- Job: one of four free-running wheels that carry a pool-floor cleaner. Nothing drives it.
- Datum: the flat pad on the body at the root of the fixed axle. Distances run outward from it.
- Axle: 14 mm diameter, its centre 72 mm above the pool floor.
- A loose washer, 20 mm across, lies against the axle's head. Its inner face is 15.6 mm from the pad. The head is 17 mm across and ends at 19.4 mm.
- From 22 mm off the axle's centre, the body stands up to 3.2 mm out from the pad.
- Nothing may reach beyond 74 mm.
- Load: 50 N when the cleaner is set down full of water. It turns at about 13 rpm.
- Chlorinated or salt water, sun, grit; no lubricant.
- 80,000 a year.

An axle 72 mm above the floor fixes the diameter at 144 mm. I mould the wheel in PVC, which stands pool water and is heavy enough to stay down.

The hub is 15 mm long in a 15.6 mm space, and its bore is at least 14.4 mm. That leaves 0.6 mm of end float and 0.4 mm on the diameter, so grit can wash through. Pressure averages 50 / (14 × 15) = 0.24 MPa. Draft makes the tread's radius 0.4 mm smaller at its outer edge, so on a flat floor the wheel stands on the inner edge, only 0.5 mm further out than the hub's middle, and hardly tips. A bump under the tread's middle, 20 mm further out than the hub's, does tip the wheel on its axle: at the hub's outer end the pressure then rises to about 0.24 + 6 × 50 × 20 / (14 × 15²) = 2.1 MPa. PVC bears that at a rubbing speed of only 0.01 m/s, so no bush is needed. The hub's outer side is sunk to hold washer and head.

The tread starts 8.3 mm from the pad, 5 mm clear of the body, and is 39 mm wide. Ten cross grooves about 3 mm deep give grip. The rim is thickened behind each groove, so its wall stays near 3 mm.

A dished web joins hub and rim. Five ribs stiffen it; they are cored from behind to walls of about 2.3 mm, because solid ribs would sink. Everything draws along the axle, so the mould needs no slides.

The part in CadQuery (millimetres):

```python
"""Wheel. z points outward from the tread's inner edge, which lies 8.3 mm from the pad; WHEEL_Y and AXLE_PAD_Y count from the cleaner's middle."""

import math
import cadquery as cq

DRAFT = 0.7
LEAN = math.tan(math.radians(DRAFT))
PLAY = 0.3  # running fit between mouldings
WHEEL_D = 144
WHEEL_W = 39
WHEEL_Y = 134
WHEEL_WALL, WHEEL_RIM = 3.5, 6
GROOVES, GROOVE_W, GROOVE_DEPTH = 10, 13, 2.6
SPOKES, SPOKE_W, SPOKE_REACH, SPOKE_SLOT = 5, 7.5, 63, 3
HUB_D, HUB_TOP, HUB_FLOOR = 35, 21, 7
AXLE_D = 14
AXLE_PAD_Y = 125.7
SIDES = (-1, 1)


def pad(x0, x1, y0, y1, z0, z1, draft=DRAFT):
    """A drafted block: full size at z0, narrower at z1."""
    plane = cq.Plane(((x0 + x1) / 2, (y0 + y1) / 2, z0), (1, 0, 0), (0, 0, 1 if z1 > z0 else -1))
    return cq.Workplane(plane).rect(x1 - x0, y1 - y0).extrude(abs(z1 - z0), taper=draft)


def turned(body, angle):
    """The body turned about the wheel's axis."""
    return body.rotate((0, 0, 0), (0, 0, 1), angle)


WHEEL_HEEL = AXLE_PAD_Y + PLAY - WHEEL_Y  # the inner end of the hub


def dish(drop):
    """The wheel's hollow outer side, so far behind its face."""
    rim = WHEEL_D / 2 - WHEEL_RIM
    return [(HUB_D / 2 - 1, 3.5 - drop), (40, 21 - drop), (rim + drop * 0.3, WHEEL_W - 1 - drop)]


r, hub, bore = WHEEL_D / 2, HUB_D / 2, AXLE_D / 2 + 0.2
face, back = dish(0), dish(WHEEL_WALL * 1.25)
rim = [
    (face[2][0] + 0.8, WHEEL_W),
    (r - 1.2, WHEEL_W),
    (r - 0.4, WHEEL_W - 0.8),
    (r, 0),
    (r - WHEEL_WALL, 0),
    (r - WHEEL_WALL - 0.35, back[2][1]),
    back[2],
]
wheel = (
    cq.Workplane("XZ")
    .moveTo(*face[0])
    .threePointArc(face[1], face[2])
    .polyline(rim, includeCurrent=True)
    .threePointArc(back[1], back[0])
    .close()
    .revolve(360, (0, 0, 0), (0, 1, 0))
)

rib = (
    cq.Workplane("XZ")
    .polyline([(hub - 1, HUB_TOP - 1), (SPOKE_REACH, 34.8), (SPOKE_REACH, 33.5), (40, 19), (hub - 1, 1.5)])
    .close()
    .extrude(SPOKE_W, both=True)
    .intersect(pad(0, r, -SPOKE_W / 2 - 0.3, SPOKE_W / 2 + 0.3, 0, WHEEL_W))
)
core = (
    cq.Workplane("XZ")
    .polyline([(hub + 0.5, -1), (hub + 0.8, HUB_TOP - 3.6), (SPOKE_REACH - 10, 28.4), (SPOKE_REACH - 9.6, -1)])
    .close()
    .extrude(SPOKE_W, both=True)
    .intersect(pad(0, r, -SPOKE_SLOT / 2 - 0.2, SPOKE_SLOT / 2 + 0.2, -1, WHEEL_W))
)
peg = cq.Workplane("XY", origin=(hub + 6.5, 0, HUB_TOP + 0.2)).circle(3 / 2).extrude(3)
for i in range(SPOKES):
    angle = i * 360 / SPOKES
    wheel = wheel.union(turned(rib, angle)).cut(turned(core, angle)).cut(turned(peg, angle))

backing = pad(r - WHEEL_WALL - GROOVE_DEPTH, r - 2, -GROOVE_W / 2 - 2, GROOVE_W / 2 + 2, WHEEL_W - 2.5, 0)
floor = r - GROOVE_DEPTH - 0.3


def notch(z):
    """A tread groove's outline at height z."""
    inner = [cq.Vector(floor - z * LEAN, s * (GROOVE_W / 2 - 1.2 + z * LEAN), z) for s in SIDES]
    outer = [cq.Vector(r + 1, s * (GROOVE_W / 2 + 0.6 + z * LEAN), z) for s in SIDES[::-1]]
    return cq.Wire.makePolygon(inner + outer, close=True)


groove = cq.Workplane(obj=cq.Solid.makeLoft([notch(-1), notch(WHEEL_W + 1)], True))
for i in range(GROOVES):
    angle = i * 360 / GROOVES
    wheel = wheel.union(turned(backing, angle)).cut(turned(groove, angle))

hub_body = (
    cq.Workplane("XZ")
    .polyline([
        (bore + 0.08, WHEEL_HEEL),
        (bore + 2.8, WHEEL_HEEL),
        (bore + 3, HUB_FLOOR - 3),
        (hub - 2.9, HUB_FLOOR - 3),
        (hub - 2.8, 0),
        (hub + 0.2, 0),
        (hub - 0.05, HUB_TOP - 0.6),
        (hub - 0.6, HUB_TOP),
        (hub - 3.1, HUB_TOP),
        (hub - 3.6, HUB_TOP - 0.6),
        (hub - 3.8, HUB_FLOOR),
        (bore + 0.08, HUB_FLOOR),
        (bore, 0),
    ])
    .close()
    .revolve(360, (0, 0, 0), (0, 1, 0))
)

result = wheel.union(hub_body)
```
